In a magnetically coupled air slide, a ring stack of magnets and steel poles surrounds the cylinder tube. The stack is 33.3 mm across and 30 mm long, with a plastic bearing of the same diameter, 16.9 mm long, at each end. This part holds the three in line as a cartridge. It floats in a 36 mm carriage bore on two soft 35 x 3 mm O-rings, centred 30.1 mm either side of its middle, between end stops 32.1 mm from the middle. Grease from a room outside it, 53 mm long, has to reach a groove in each bearing, 21.5 mm from the middle. The thrust passes through the bearings' end faces. There will be 1,000 a year.

A magnetic sleeve would short the stack's field, so this is drawn 304 tube. The O-rings set 35 mm outside. A 33.4 mm bore lets the stack slide in with 0.05 mm all round and leaves a 0.8 mm wall, enough for a part that only keeps its contents in line.

The length is 63.8 mm, the sum of stack and bearings. That leaves 0.2 mm to each end stop, so the cartridge isn't pinched and can follow the tube.

One 2.5 mm hole at 21.5 mm each side of the middle opens into each bearing's groove. Both lie inside the grease room and well away from the O-rings. Chamfers of 0.3 mm on all end edges lead the rings on and the stack in. The tube is bored, parted off, faced, drilled and then tumbled, so no burr cuts an O-ring.

The part in FreeCAD (millimetres):

```python
"""Magnet sleeve."""

import FreeCAD as App
import Part
from FreeCAD import Vector

BREAK = 0.3  # broken edge
MAGNETS, MAGNET_T, POLE_T = 3, 6, 3
PITCH = MAGNET_T + POLE_T
STACK = MAGNETS * PITCH + POLE_T
OUTER_D = 33.3
SLEEVE_D, SLEEVE_BORE, SLEEVE_L = 35, OUTER_D + 0.1, 63.8
GREASE_Z, GREASE_HOLE = 6.5, 2.5  # from the stack

base = Vector(0, 0, -SLEEVE_L / 2)
sleeve = Part.makeCylinder(SLEEVE_D / 2, SLEEVE_L, base)
sleeve = sleeve.cut(Part.makeCylinder(SLEEVE_BORE / 2, SLEEVE_L, base))
rims = [e for e in sleeve.Edges if isinstance(e.Curve, Part.Circle)]
sleeve = sleeve.makeChamfer(BREAK, rims)

for side in (-1, 1):
    start = Vector(0, 0, side * (STACK / 2 + GREASE_Z))
    sleeve = sleeve.cut(Part.makeCylinder(GREASE_HOLE / 2, SLEEVE_D, start, Vector(1, 0, 0)))

result = sleeve
Part.show(result)
```
